- Separates the sample space of a heated cabinet from the fan and heater behind it; 600 a year.
- Datum: centre of the chamber's rear opening, which is 270 mm wide and 480.5 mm high. It starts 21 mm behind the wall's front, and the housing's sides line it and narrow it to 266.5 by 476 mm. Round the wall itself, the side glass and the roof glass stand 10.5 mm further out than the opening's edges.
- Six spacers with M4 threads end at the wall's back face, at x ±107 and y 0 and ±211.2. The housing behind is 50 mm away.
- The fan is centred on the datum, with an 88 mm bore. Its face is 1.5 mm behind the wall, and a soft gasket fills that gap. It draws 38 m³/h out of the sample space.
- Warmed air must come back into the chamber along both sides, not straight onto the shelves.
- Shelves end 3 mm in front of the wall.
- No finger may reach the fan or heater. The wall gets to about 71 °C and carries no load.
- Needs an earth point for an M4 ring terminal.

The wall is mainly an air guide, so 1.5 mm aluminium 5052 is enough, laser cut, folded three times and powder coated.

It is 236 mm wide, which leaves 15.25 mm to the housing at each side for the returning air. Both long edges fold back 39 mm. Most of the air has to pass through the 12.5 mm left between fold and housing and then run forward beside the wall, so it doesn't blow straight at the samples. The folds also stiffen the 470 mm height. Whether a finger can get round them to the heater is to be tested.

The side folds alone wouldn't send enough of the air along the sides. With a plain top edge and a face no longer than the folds, 15.75 mm would be open above the wall up to the roof glass, and 5.25 mm below it: together about 5,000 mm², against 11,750 mm² at the folds. So the top edge also folds back 39 mm, which leaves 3 mm under the housing's top side, and the face between the side folds reaches 4 mm further down, to 1.25 mm above the floor. With the open corners, about 1,100 mm² is left, under 10 % of the way out. The air that slips through there runs forward under the roof and over the floor, not straight onto the shelves.

In front of the fan are five rings of curved slots, 3.5 mm wide, too narrow for a finger. Four 9 mm spokes and 2.8 mm webs hold the rings. The open area is about 2,400 mm², so 38 m³/h passes at some 4.3 m/s.

Six 4.5 mm holes match the spacers. A 4 mm hole low on the wall takes a flush earth stud, which keeps the 3 mm in front free for the shelves. The stud goes in before coating; its thread and the sheet round it at the back are masked, so that the ring terminal sits on bare metal.

The model, in build123d:

```python
"""Rear wall. The fan draws through the grille; most of the warm air returns round the two side flanges."""

from math import asin, degrees
from build123d import *

SHEET = 1.5
BEND_R = 1.5
BEND = SHEET + BEND_R
M4_CLEAR = 4.5
STUD_D = 4
SLOT_PITCH = 17.6
REAR_W = 236
REAR_H = 470
REAR_FLANGE = 39
REAR_DROP = 4  # the face reaches this far below the side flanges, 1.25 off the floor
SEAM = 0.5
GRILLE_R, GRILLE_PITCH, GRILLE_RINGS, GRILLE_SLOT, GRILLE_SPOKE = 41, 6.3, 5, 3.5, 9
WALL_SCREW_X, WALL_SCREW_PITCH = 107, 12 * SLOT_PITCH  # the heads lie between shelf positions
REAR_EARTH = (-60, -190)
SIDES = (-1, 1)
SPACERS = [(s * WALL_SCREW_X, n * WALL_SCREW_PITCH) for n in (-1, 0, 1) for s in SIDES]


def flange(out, width, height, leg=None):
    """A 90 degree fold whose outer face stands at x = out; the leg may be wider than the bend."""
    with BuildPart() as fold:
        with BuildSketch(Plane.XZ):
            with Locations((out - BEND, BEND)):
                Circle(BEND)
                Circle(BEND_R, mode=Mode.SUBTRACT)
                Rectangle(BEND, BEND, align=(Align.MIN, Align.MAX), mode=Mode.INTERSECT)
        extrude(amount=width / 2, both=True)
        with Locations((out, 0, BEND)):
            Box(SHEET, leg or width, height - BEND, align=(Align.MAX, Align.CENTER, Align.MIN))
    return fold.part


with BuildPart() as wall:
    with BuildSketch():
        with Locations((0, REAR_H / 2 - BEND)):
            Rectangle(REAR_W - 2 * BEND, REAR_H - BEND + REAR_DROP, align=(Align.CENTER, Align.MAX))
        for r in (GRILLE_R - n * GRILLE_PITCH for n in range(GRILLE_RINGS)):
            start = degrees(asin((GRILLE_SPOKE + GRILLE_SLOT) / 2 / r))
            with BuildLine(mode=Mode.PRIVATE):
                arc = CenterArc((0, 0), r, start, 90 - 2 * start)
            with PolarLocations(0, 4):
                SlotArc(arc, GRILLE_SLOT, mode=Mode.SUBTRACT)
    extrude(amount=SHEET)
    with PolarLocations(0, 2):
        add(flange(REAR_W / 2, REAR_H - 2 * BEND, REAR_FLANGE, REAR_H))  # the bends end short, which frees the corners
    # The top flange keeps the air from passing over the wall
    add(flange(REAR_H / 2, REAR_W - 2 * BEND, REAR_FLANGE, REAR_W - 2 * (SHEET + SEAM)), rotation=(0, 0, 90))
    with Locations(REAR_EARTH):  # flush stud
        Hole(STUD_D / 2)
    with Locations(SPACERS):
        Hole(M4_CLEAR / 2)

result = wall.part
```
